- Joins a quadcopter's motor to the two upright arm plates that carry it.
- Datum: motor axis at the seat face; x points outward from the aircraft.
- The motor stands on top with four M3 threads on a 19 mm circle, at 45° to x. Its screws have 5.7 mm heads and come from below.
- The rotor's retaining screw and its 7 mm washer must come out downward through this part.
- The arm plates run inboard at 20° to either side of x. Their inner faces pass 10.3 mm from the axis, and their tops are level with the seat. Each has two 3.2 mm holes, 6 and 13 mm inboard along the plate and 6 mm down.
- Thrust 20 N upward; torque up to 0.34 N m.
- 1,600 a year, all four corners alike.

The part needs a flat seat and two upright faces at 20°, so it is a 2.5 mm plate with a lug under each side, milled from 7075-T6. The lugs are 3.3 mm thick and tapped M3 right through.

Each arm plate takes 10 N. The screws sit 6 and 13 mm from the motor axis, so the nearer one sees 10 × 13 / 7 = 19 N and the other 9 N.

The motor's screw heads set the lugs' shape. The inboard heads clear the lugs' inner faces by about 0.1 mm, and the lugs stop 2.3 mm short of the axis to leave room for the outboard heads. A 7.5 mm centre hole passes the 7 mm washer. The nose has a shallow scallop.

It is milled from below, then faced from above. A jig holds it at the slant for the lug threads. Black anodising finishes it.

The model, in CadQuery:

```python
"""Motor block. The motor's seat, with a lug under each side for a truss."""

from math import cos, radians, sin
import cadquery as cq

M3_CLEAR = 3.2
ARM_SPREAD = 20
TRUSS_OFF = 10.3  # motor axis to a truss's inner face
TIP_SCREWS, TIP_SCREW_DROP = (-6, -13), 6
SEAT_T, SEAT_NOSE, SEAT_RELIEF = 2.5, 10.8, 7.5
SCALLOP_R, SCALLOP_DEPTH = 8, 1  # in the nose, between the two outer screws
LUG_T, LUG_H, LUG_FROM, LUG_TO = 3.3, 9.5, -16.5, -2.3
MOTOR_PCD = 19  # the standard 4 x M3 motor face


def on_leg(along, off):
    """Within the +Y arm: x along the truss on that side."""
    a = radians(ARM_SPREAD)
    return along * cos(a) + off * sin(a), off * cos(a) - along * sin(a)


half = [on_leg(LUG_FROM, TRUSS_OFF - LUG_T), on_leg(LUG_FROM, TRUSS_OFF), on_leg(0, TRUSS_OFF)]
half.append((SEAT_NOSE, half[-1][1]))

seat = (
    cq.Workplane("XY")
    .polyline(half + [(x, -y) for x, y in half[::-1]])
    .close()
    .extrude(-SEAT_T)
    .edges("|Z").edges(">>X[-2]").fillet(3)
    .edges("|Z").edges(">X").fillet(2.5)
    .faces(">Z").workplane(origin=(0, 0, 0))
    .polarArray(MOTOR_PCD / 2, 45, 360, 4).hole(M3_CLEAR)
    .pushPoints([(0, 0)]).hole(SEAT_RELIEF)
    .pushPoints([(SEAT_NOSE + SCALLOP_R - SCALLOP_DEPTH, 0)]).circle(SCALLOP_R).cutThruAll()
)

tip_screws = (
    cq.Workplane("XZ")
    .pushPoints([(x, -TIP_SCREW_DROP) for x in TIP_SCREWS])
    .circle(3 / 2)
    .extrude(-TRUSS_OFF)
)
lug = (
    cq.Workplane("XY")
    .box(LUG_TO - LUG_FROM, LUG_T, LUG_H - SEAT_T, centered=False)
    .translate((LUG_FROM, TRUSS_OFF - LUG_T, -LUG_H))
    .cut(tip_screws)
    .rotate((0, 0, 0), (0, 0, 1), -ARM_SPREAD)
)

result = seat.union(lug).union(lug.mirror("XZ"))
```
